This link joins a robot wrist's bend joint to its tool drive. 300 a year.

Origin where both axes cross; x to the tool, y left along the bend axis, z up.
- Bend reducer's carrier: face y = -81, Ø140, enters 6 mm; nine M10 threads on Ø108 in threes 21° apart, one three centred forward; Ø6 dowel at x = 39.
- Tool reducer: Ø159 flange seats at x = 156, Ø133 pilot back to x = 135, and its slimmer carrier to x = 131; twelve M6 on Ø146 from 15°; Ø6 dowel at y = -73.
- Its motor: 110 square, flange at x = 75, body back to x = -155; Ø95 pilot, four M8 x 25 on Ø130 at 45°, flange 12 thick. It enters from the left.
- Zero gauge: Ø6 pin along y, at z = -87.

Between motor and reducer is grease, which needs a drain below. Load: 130 kg at x = 225; peak torques 1,935 N m about y and 970 about x.

The motor must enter from the left, so everything that joins the two seats lies on the right: a disc for the bend reducer, a cheek and a barrel for the tool drive. That is one compact casting. Ductile iron keeps it small and holds M6 threads in a narrow rim, 13.5 mm between pilot and outside.

The disc is 21 mm thick at its screws. They clamp 11 mm, and their heads sink 10 mm, flush with the inner face at y = -60. The motor's side at y = -55 then passes with 5 mm to spare. Nine M10 screws at about 50 kN hold 9 × 50 × 0.15 × 0.054 = 3.6 kN m by friction, against the 1.9 kN m peak.

The barrel is Ø160 at the reducer and cored to a grease room. Its wall under the motor is 22 mm, so the M8 threads, 16 mm deep, end blind and can't leak. An M10 x 1 port drains below. An ear under the disc carries the gauge hole.

Seats are milled after sand casting.

The model, in build123d:

```python
"""Wrist body."""

import math
from functools import cache
from typing import NamedTuple
from build123d import *

SHOULDER_OUT = 260  # axis 1 to axis 2
SHOULDER_UP = 670  # floor to axis 2
ARM_LENGTH = 1150  # axis 2 to axis 3
ELBOW_OFFSET = 230  # axis 3 to axis 4
UP, DOWN, FRONT, REAR, LEFT, RIGHT = (0, 0, 1), (0, 0, -1), (1, 0, 0), (-1, 0, 0), (0, 1, 0), (0, -1, 0)
STOCK = 3  # left on a casting's faces for machining
CUTTER_R = 9.5  # what the end mill leaves in a pad's corners
LEAD = 0.8  # lead-in chamfer of seats and spigots
TIGHT = 0.03  # comes off the bore for a bearing's outer ring (N7) or for a dowel
DOWEL, WRIST_DOWEL = (10, 20), (6, 16)  # one clocks each reducer's case, and one its carrier
ZERO_PIN = 8
ZERO_DEPTH = 12


class Thread(NamedTuple):
    pitch: float
    drill: float
    clear: float
    head: float  # ISO 4762
    key: float
    sink: float  # counterbore


THREADS = {
    3: Thread(0.5, 2.5, 3.4, 5.5, 2.5, 6.5), 4: Thread(0.7, 3.3, 4.5, 7, 3, 8), 5: Thread(0.8, 4.2, 5.5, 8.5, 4, 10),
    6: Thread(1, 5, 6.6, 10, 5, 11), 8: Thread(1.25, 6.8, 9, 13, 6, 15), 10: Thread(1.5, 8.5, 11, 16, 8, 18),
    12: Thread(1.75, 10.2, 13.5, 18, 10, 20), 16: Thread(2, 14, 17.5, 24, 14, 26), 20: Thread(2.5, 17.5, 22, 30, 17, 33),
}


class Screw(NamedTuple):
    m: int
    length: int
    grip: float  # what it clamps

    @property
    def tapped(self):
        """Depth of the thread that takes it."""
        return math.ceil(self.length - self.grip + 2 * THREADS[self.m].pitch)


class Race(NamedTuple):
    """A bearing, seal or washer."""
    bore: float
    d: float
    width: float


class Key(NamedTuple):
    """Parallel key, DIN 6885 A."""
    width: float
    height: float
    length: float
    sunk: float  # in the shaft
    hub: float  # depth of the hub's keyway


class Plug(NamedTuple):
    """An angled plug, and its socket on the motor."""
    thread: float
    pitch: float
    socket: float  # its height
    d: float
    height: float  # of the outlet, over the socket's top
    reach: float  # and to the side


M23, M40 = Plug(23, 1, 14, 27, 26, 34), Plug(40, 1.5, 18, 46, 38, 56)


class Motor(NamedTuple):
    name: str
    torque: float  # rated, N m
    rpm: int  # top speed
    square: float
    pilot: float
    circle: float
    flange: float
    screw: Screw
    shaft: float
    shaft_length: float
    centre: int  # tapped hole in the shaft's end
    key: Key
    frame: float  # lengths, one behind the other
    brake: float
    cap: float
    cap_d: float
    bearing: Race
    o_ring: float
    grooved: bool = False  # the O-ring lies in its own flange
    power: Plug = M23  # the encoder's plug is always an M23


LARGE = Motor("AC servo motor 400 V 5.5 kW 35 N m, 180 flange, with shaft seal, 24 V brake of 72 N m and absolute encoder", 35, 3000, 180, 114.3, 200, 20,
              Screw(12, 35, 20), 35, 79, 12, Key(10, 8, 50, 5, 3.3), 275, 85, 60, 120, Race(40, 80, 18), 125, power=M40)
STRONG = LARGE._replace(name="AC servo motor 400 V 7.5 kW 48 N m, 180 flange, with shaft seal, 24 V brake of 72 N m and absolute encoder", torque=48, frame=300, brake=75, cap=45)
MEDIUM = Motor("AC servo motor 400 V 2 kW 9.6 N m, 130 flange, with shaft seal, 24 V brake of 14 N m and absolute encoder", 9.6, 3000, 130, 110, 145, 14,
               Screw(8, 30, 14), 22, 58, 8, Key(6, 6, 32, 3.5, 2.8), 160, 50, 45, 96, Race(30, 62, 16), 117)
SMALL = Motor("AC servo motor 400 V 1.8 kW 6 N m, 110 flange, with shaft seal, 24 V brake of 10 N m and absolute encoder", 6, 4000, 110, 95, 130, 12,
              Screw(8, 25, 12), 19, 50, 6, Key(6, 6, 25, 3.5, 2.8), 140, 50, 40, 88, Race(25, 52, 15), 98, True)


class Reducer(NamedTuple):
    """z runs from the carrier's output face toward the motor."""
    name: str
    ratio: float  # turns of the input in the case, for one of the joint
    rated: int  # N m
    d: float
    pilot: float
    length: float
    flange: tuple
    case_circle: float
    case_count: int
    case_screw: Screw
    nose: float  # the carrier's diameter
    nose_circle: float
    cluster: int  # screws between two spur gears
    spread: float  # degrees from one to the next
    nose_screw: Screw
    bore: float
    crank: float  # radius to the three crankshafts
    pinion: float  # of the input
    through: bool = False  # tapped case, and screws right through the carrier
    clock: float = 90  # angle of the dowel hole through the case's flange


REDUCERS = {
    1: Reducer("cycloidal reducer, hollow, size 320C, 35.61 to 1, 3136 N m, tilt 20580 N m", 35.61, 3136, 440, 380, 100, (32, 62), 412, 16, Screw(12, 50, 30),
               340, 290, 4, 15, Screw(16, 55, 30), 134, 114, 130),
    2: Reducer("cycloidal reducer, through-bolt, size 700N, 183 to 1, 7000 N m, tilt 15000 N m", 183, 7000, 395, 353, 150, (50, 84), 374, 24, Screw(12, 120, 98),
               315, 256, 5, 14, Screw(16, 150, 126), 70, 80, 40, True),
    3: Reducer("cycloidal reducer, size 500N, 159 to 1, 4900 N m, tilt 11000 N m", 159, 4900, 325, 284, 130, (45, 75), 304, 16, Screw(12, 50, 30),
               252, 204, 4, 16, Screw(16, 60, 36), 60, 66, 33),
    4: Reducer("cycloidal reducer, hollow, size 155C, 33.62 to 1, 1470 N m, tilt 7056 N m", 33.62, 1470, 293, 250, 88, (28, 54), 272, 12, Screw(12, 45, 26),
               222, 166, 4, 17, Screw(12, 35, 17), 80, 72, 76),
    5: Reducer("cycloidal reducer, size 80N, 129 to 1, 784 N m, tilt 2156 N m", 129, 784, 189, 159, 74, (24, 44), 174, 12, Screw(8, 35, 20),
               140, 108, 3, 21, Screw(10, 25, 11), 36, 36, 18),
    6: Reducer("cycloidal reducer, size 42N, 81 to 1, 412 N m, tilt 1660 N m", 81, 412, 159, 133, 65, (22, 40), 146, 12, Screw(6, 30, 18),
               118, 100, 3, 20, Screw(8, 30, 16), 36, 30, 17, clock=180),
}
MOTORS = {1: LARGE, 2: STRONG, 3: LARGE, 4: MEDIUM, 5: SMALL, 6: SMALL}
NOSE_SEAT = 6
PILOT_ROOM = 2
MOTOR_BACK = {2: 182, 3: 162, 6: 121}  # output face to the flange of a motor in line
PORT, PORT_PITCH, PORT_LENGTH = 10, 1, 8  # grease plugs DIN 906 M10 x 1


class Stage(NamedTuple):
    module: float
    pinion: int
    wheel: int
    width: float  # of the wheel's teeth
    lift: float  # reducer's back to the wheel
    hub: float  # of the pinion
    flange: float  # of the reducer's input sleeve
    circle: float
    screw: Screw
    sleeve_bore: float
    bearing: Race
    seal: Race
    tube_bore: float
    press: float  # stays on the tube's end
    washer: Race
    end_screw: Screw

    @property
    def centres(self):
        return self.module * (self.pinion + self.wheel) / 2


STAGES = {
    1: Stage(2.5, 25, 103, 25, 22, 52, 176, 152, Screw(8, 25, 12), 110, Race(120, 150, 16), Race(100, 120, 12), 88.9, 0.09, Race(13.5, 44, 4), Screw(12, 25, 5)),
    4: Stage(2, 25, 81, 20, 15, 38, 116, 98, Screw(6, 20, 9), 66, Race(75, 95, 10), Race(60, 80, 8), 50.8, 0.06, Race(9, 28, 3), Screw(8, 20, 4)),
}
WHEEL_STEP = 2
PINION_OVER = 2
BASE_TOP = 280  # the seat of reducer 1
SHOULDER_FACE, ELBOW_FACE = 160, 185  # z of the two carriers
ROLL_FACE = 323  # x of reducer 4's carrier
BEND_FACE = -81  # y of reducer 5's carrier
MOTOR_SEAT = -160
BELT_CENTRES = 279.93  # axis 5 to the shaft of its motor
TWIST_FACE = 196  # x of reducer 6's carrier
BODY_R, BODY_DISC, BODY_INNER = 80, 78, -60
BODY_ROOM, BODY_END = 56, 22  # radius inside; wall under the motor
BODY_EAR = 20  # round the zero hole of axis 5; there and in the tool flange, the gauge pin goes on into the case's dowel hole


def facing(origin, way, x=None):
    """A plane at origin that looks along way."""
    return Plane(origin, x_dir=x or (LEFT if way in (FRONT, REAR) else FRONT), z_dir=way)


def ahead(plane, z):
    return plane.offset(z)


def back(plane, z):
    """At z along the plane's axis, looking the other way."""
    return Plane(plane.offset(z).origin, x_dir=plane.x_dir, z_dir=-plane.z_dir)


def polar(r, angle):
    return r * math.cos(math.radians(angle)), r * math.sin(math.radians(angle))


def circle(d, count, start=None):
    return [polar(d / 2, (180 / count if start is None else start) + 360 * k / count) for k in range(count)]


def corners(long, wide, at=(0, 0)):
    return [(at[0] + i * long / 2, at[1] + j * wide / 2) for i, j in ((1, 1), (-1, 1), (-1, -1), (1, -1))]


def nose_spots(r):
    return [polar(r.nose_circle / 2, middle + (k - (r.cluster - 1) / 2) * r.spread) for middle in (60, 180, 300) for k in range(r.cluster)]


def case_spots(r):
    return circle(r.case_circle, r.case_count)


def dowel_of(r):
    return DOWEL if r.d > 200 else WRIST_DOWEL


def nose_dowel(r):
    """Just inside one cluster of screws."""
    return 1.5 * r.nose_screw.m - r.nose_circle / 2, 0


def nose_relief(r):
    """Radius of the grease room that a link may leave in the middle of a carrier's seat."""
    return -nose_dowel(r)[0] - dowel_of(r)[0]


def wheel_z(axis):
    """Along a hollow reducer: the wheel's face, its bearing, the seal, and the motor's flange."""
    s, start = STAGES[axis], REDUCERS[axis].length + STAGES[axis].lift
    bearing = start + s.width + WHEEL_STEP
    return start, bearing, bearing + s.bearing.width + WHEEL_STEP, start - PINION_OVER + 1 + MOTORS[axis].shaft_length


CASE_AT = {
    1: facing((0, 0, BASE_TOP), UP), 2: facing((SHOULDER_OUT, SHOULDER_FACE, SHOULDER_UP), RIGHT), 3: facing((0, ELBOW_FACE, 0), RIGHT),
    4: facing((ROLL_FACE, 0, ELBOW_OFFSET), REAR), 5: facing((0, BEND_FACE, 0), RIGHT, REAR), 6: facing((TWIST_FACE, 0, 0), REAR)}
CARRIER_AT = {
    1: CASE_AT[1], 2: facing((0, 0, SHOULDER_FACE), DOWN), 3: facing((ARM_LENGTH, 0, ELBOW_FACE), DOWN),
    4: facing((ROLL_FACE, 0, 0), REAR), 5: CASE_AT[5], 6: CASE_AT[6]}
MOTOR_AT = {
    1: facing((0, -STAGES[1].centres, BASE_TOP + wheel_z(1)[3]), DOWN),
    2: facing((SHOULDER_OUT, SHOULDER_FACE - MOTOR_BACK[2], SHOULDER_UP), LEFT, REAR),
    3: facing((0, ELBOW_FACE - MOTOR_BACK[3], 0), LEFT, UP),
    4: facing((ROLL_FACE - wheel_z(4)[3], -STAGES[4].centres, ELBOW_OFFSET), FRONT, RIGHT),
    5: facing((-BELT_CENTRES, MOTOR_SEAT, 0), RIGHT, REAR),
    6: facing((TWIST_FACE - MOTOR_BACK[6], 0, 0), FRONT, UP)}


def rounded(points):
    """The lines and arcs round corners (u, v, radius): (start, middle, end) of each, with no middle on a line."""
    stops = []
    for before, (u, v, r), after in zip([points[-1], *points], points, [*points[1:], points[0]]):
        corner = Vector(u, v)
        a, b = (Vector(*before[:2]) - corner).normalized(), (Vector(*after[:2]) - corner).normalized()
        half = math.acos(a.dot(b)) / 2
        stops.append((corner + a * r / math.tan(half), corner + (a + b).normalized() * (r / math.sin(half) - r) if r else None, corner + b * r / math.tan(half)))
    edges = []
    for (start, middle, end), following in zip(stops, [*stops[1:], stops[0]]):
        edges += [(start, middle, end)] * (middle is not None) + [(end, None, following[0])]
    return edges


def outline(points, plane=Plane.XY):
    """A face with those corners, each (u, v) or (u, v, radius)."""
    edges = rounded([(*p, 0)[:3] for p in points])
    face = Face(Wire([Edge.make_line(a, b) if m is None else Edge.make_three_point_arc(a, m, b) for a, m, b in edges]))
    return plane * (face if face.normal_at().Z > 0 else -face)


def oblong(long, wide, corner, at=(0, 0)):
    return [(*p, corner) for p in corners(long, wide, at)]


def turned(profile, plane=Plane.XY):
    """A solid of revolution about the plane's z, from corners (radius, z) or (radius, z, fillet)."""
    return plane * Solid.revolve(outline(profile, Plane.XZ), 360, Axis.Z)


def slab(points, start, end, plane=Plane.XY, edge=0):
    """An outline from start to end along the plane's z, with its rims rounded by edge."""
    solid = Solid.extrude(outline(points, plane.offset(start)), plane.z_dir * (end - start))
    return solid.fillet(edge, [e for f in solid.faces().filter_by(plane) for e in f.edges()]) if edge else solid


def wall(points, y0, y1, edge=0):
    """An upright plate with a side outline (x, z), from y0 to y1."""
    return slab(points, -y1, -y0, Plane.XZ, edge)


class Seat(NamedTuple):
    """A round face or bore. Its floor lies on the plane, and it is open the way that this looks."""
    name: str
    at: Plane
    d: float
    height: float  # of the metal above the floor
    cast: float = 0  # the hole or hollow that the casting already has
    mouth: float = 0  # height of a fit's lead-in

    def cut(self):
        r, inner = self.d / 2, max(self.cast / 2 - 1, 0)
        rim = [(r, self.mouth - LEAD), (r + LEAD, self.mouth), (r + LEAD, self.mouth + 0.5), (r, self.mouth + 0.5)] if self.mouth else []
        return [turned([(inner, 0), (r, 0), *rim, (r, self.height + 1), (inner, self.height + 1)], self.at)]


class Pad(NamedTuple):
    """A flat face on the plane, milled over an oblong."""
    name: str
    at: Plane
    size: tuple
    height: float = STOCK
    spots: list = [(0, 0)]
    open: bool = False  # nothing stands beside it

    def cut(self):
        return [slab(oblong(*self.size, CUTTER_R, spot), 0, self.height + 1, self.at) for spot in self.spots]


class Holes(NamedTuple):
    """Holes with their mouths on the plane: "clear" (right through), "tap", "port" (a plug's thread in a through hole), "ream" or "bore"."""
    name: str
    at: Plane
    spots: list
    kind: str
    d: float
    depth: float
    sink: float = 0  # counterbore or spot face
    above: float = 0  # height of the metal that this takes away
    through: float = 0  # a tapped or reamed hole is drilled right through so much metal
    point: float = 140  # of the drill

    @property
    def pitch(self):
        return PORT_PITCH if self.kind == "port" else THREADS[self.d].pitch

    @property
    def drill(self):
        return {"clear": self.d, "ream": round(self.d - (0.2 if self.d < 13 else 0.5), 1), "bore": self.d - 0.5, "port": self.d - PORT_PITCH}.get(self.kind) or THREADS[self.d].drill

    @property
    def drilled(self):
        """Depth of the drill's full diameter."""
        return self.through or self.depth + {"tap": 2 * THREADS.get(self.d, THREADS[10]).pitch, "ream": 0.5}.get(self.kind, 0)

    def cut(self):
        r, core = self.d / 2, self.drill / 2
        if self.kind == "clear" or self.kind == "bore":
            profile = [(0, -self.depth - (self.kind == "clear")), (r, -self.depth - (self.kind == "clear"))]
        elif self.through and self.depth >= self.through:
            profile = [(0, -self.through - 1), (r, -self.through - 1)]
        else:
            end = self.drilled + bool(self.through)
            profile = [(0, -end - core / math.tan(math.radians(self.point / 2))), (core, -end), (core, -self.depth), (r, -self.depth)]
        profile += [(r, 0), (self.sink / 2, 0), (self.sink / 2, self.above + 1), (0, self.above + 1)] if self.sink > self.d else [(r, self.above + 1), (0, self.above + 1)]
        hole = turned(profile)
        return [Location(self.at) * Pos(*spot) * hole for spot in self.spots]


def tapped(name, at, spots, screw, through=0):
    return Holes(name, at, spots, "tap", screw.m, through or screw.tapped, through=through)


def cleared(name, at, spots, screw, above=0):
    """Clearance holes under the screws' heads; above: counterbored through so much metal."""
    return Holes(name, at, spots, "clear", THREADS[screw.m].clear, screw.grip + STOCK, THREADS[screw.m].sink * bool(above), above)


def port(name, at, spots, through):
    return Holes(name, at, spots, "port", PORT, PORT_LENGTH + 3 * PORT_PITCH, through=through)


def dowelled(name, at, spots, dowel):
    """Holes that half of each dowel is pressed into."""
    return Holes(name, at, spots, "ream", dowel[0] - TIGHT, dowel[1] / 2)


def zero_hole(at, through=0, d=ZERO_PIN):
    return Holes("Zero hole", at, [(0, 0)], "ream", d, through or ZERO_DEPTH, through=through)


def machining(features):
    """What the cutters take away, feature by feature."""
    return [solid for feature in features for solid in feature.cut()]


def case_seat(axis, face, height=STOCK):
    """A housing's seat for a reducer's case: face, pilot bore, screw holes and dowel hole."""
    r, at = REDUCERS[axis], CASE_AT[axis]
    depth, seat = r.length - r.flange[1] - PILOT_ROOM, back(at, r.flange[1])
    screws = cleared("Case screws", ahead(at, r.flange[1] + r.case_screw.grip), case_spots(r), r.case_screw) if r.through else tapped("Case screws", seat, case_spots(r), r.case_screw)
    return [Seat(f"Face for reducer {axis}", seat, face, height, r.pilot - 2 * STOCK),
            Seat(f"Pilot of reducer {axis}", ahead(seat, -depth), r.pilot, depth, r.pilot - 2 * STOCK, depth), screws,
            dowelled("Case dowel", seat, [polar(r.case_circle / 2, -r.clock)], dowel_of(r))]


def nose_holes(r, at, above):
    screws = tapped("Carrier screws", at, nose_spots(r), r.nose_screw) if r.through else cleared("Carrier screws", back(at, -r.nose_screw.grip), nose_spots(r), r.nose_screw, above)
    return [screws, dowelled("Carrier dowel", at, [nose_dowel(r)], dowel_of(r))]


def nose_seat(axis, cast, above=0):
    """A link's seat for a reducer's carrier: recess, screw holes and dowel hole."""
    # a film of flange sealant closes this face round the screws, and is not drawn
    r, at = REDUCERS[axis], CARRIER_AT[axis]
    return [Seat(f"Seat of carrier {axis}", at, r.nose, NOSE_SEAT, cast, NOSE_SEAT), *nose_holes(r, at, above)]


def motor_pilot(axis, depth):
    m = MOTORS[axis]
    return Seat(f"Pilot of motor {axis}", back(MOTOR_AT[axis], depth), m.pilot, depth, m.pilot - 2 * STOCK, depth)


ALONG = facing((0, 0, 0), FRONT)
ZERO_5 = facing((0, BEND_FACE - 2, -REDUCERS[5].case_circle / 2), RIGHT)


@cache
def body_outside():
    r, seat = REDUCERS[6], MOTOR_AT[6].origin.X
    front, rim = TWIST_FACE - r.flange[1] + STOCK, BEND_FACE - NOSE_SEAT - STOCK
    with BuildPart() as body:
        add(turned([(0, seat - STOCK), (BODY_R - 3, seat - STOCK, 4), (BODY_R - 3, front - 34, 20), (BODY_R, front - 26, 10), (BODY_R, front), (0, front)], ALONG))
        add(turned([(0, -BODY_INNER), (BODY_DISC, -BODY_INNER, 3), (BODY_DISC, -rim), (0, -rim)], facing((0, 0, 0), RIGHT)))
        add(wall([(0, BODY_DISC - 4, 0), (0, 4 - BODY_DISC, 0), (seat + 10, 14 - BODY_DISC, 100), (front - 32, -30, 10), (front - 32, 30, 10), (seat + 10, BODY_DISC - 14, 100)], BEND_FACE - 3, BODY_INNER - 1, 4))
        add(wall(oblong(40, 2 * BODY_DISC - 40, 8, (seat + 22, 0)), BODY_INNER - 6, BODY_INNER + 30))
        add(wall(oblong(BODY_EAR, 2 * BODY_EAR, BODY_EAR / 2 - 1, (0, ZERO_5.origin.Z + BODY_EAR / 2)), ZERO_5.origin.Y, BODY_INNER - 4))
    return body.part


@cache
def body_rooms():
    r, pilot = REDUCERS[6], REDUCERS[6].pilot / 2 - STOCK
    hole, end = SMALL.pilot / 2 - STOCK, MOTOR_BACK[6] - BODY_END
    gears = turned([(0, 30), (pilot, 30), (pilot, r.length + 3, 2), (BODY_ROOM, r.length + 3), (BODY_ROOM - 2, end - 4, 6), (hole, end), (hole, MOTOR_BACK[6] + 5), (0, MOTOR_BACK[6] + 5)], CASE_AT[6])
    nose, relief = REDUCERS[5].nose / 2 - STOCK, nose_relief(REDUCERS[5])
    return [gears, turned([(0, -3), (relief - 2, -3), (relief, STOCK), (nose, STOCK), (nose, 20), (0, 20)], CARRIER_AT[5])]


BODY_SEAT = back(MOTOR_AT[6], 0)
BODY_CUTS = [
    Seat("Rim at axis 5", ahead(CARRIER_AT[5], NOSE_SEAT), 2 * BODY_DISC + 4, STOCK, REDUCERS[5].nose - 2 * STOCK),
    *nose_seat(5, 2 * nose_relief(REDUCERS[5]) - 4, BODY_INNER - BEND_FACE - REDUCERS[5].nose_screw.grip),
    zero_hole(ZERO_5, BODY_INNER - BEND_FACE, WRIST_DOWEL[0]),
    *case_seat(6, 2 * BODY_R + 4),
    Pad("Face for motor 6", BODY_SEAT, (2 * BODY_R + 10, 2 * BODY_R), spots=[(0, BODY_R + BODY_INNER + 2)], open=True),
    motor_pilot(6, BODY_END + 2)]
BODY_PORT = facing((TWIST_FACE - REDUCERS[6].length - 16, 0, 3 - BODY_R), DOWN)
BODY_JIG = [port("Grease port of axis 6", BODY_PORT, [(0, 0)], 25), tapped("Motor screws", BODY_SEAT, circle(SMALL.circle, 4), SMALL.screw)]

with BuildPart() as body:
    add(body_outside())
    add(body_rooms(), mode=Mode.SUBTRACT)
    add(machining(BODY_CUTS + BODY_JIG), mode=Mode.SUBTRACT)

result = body.part
```
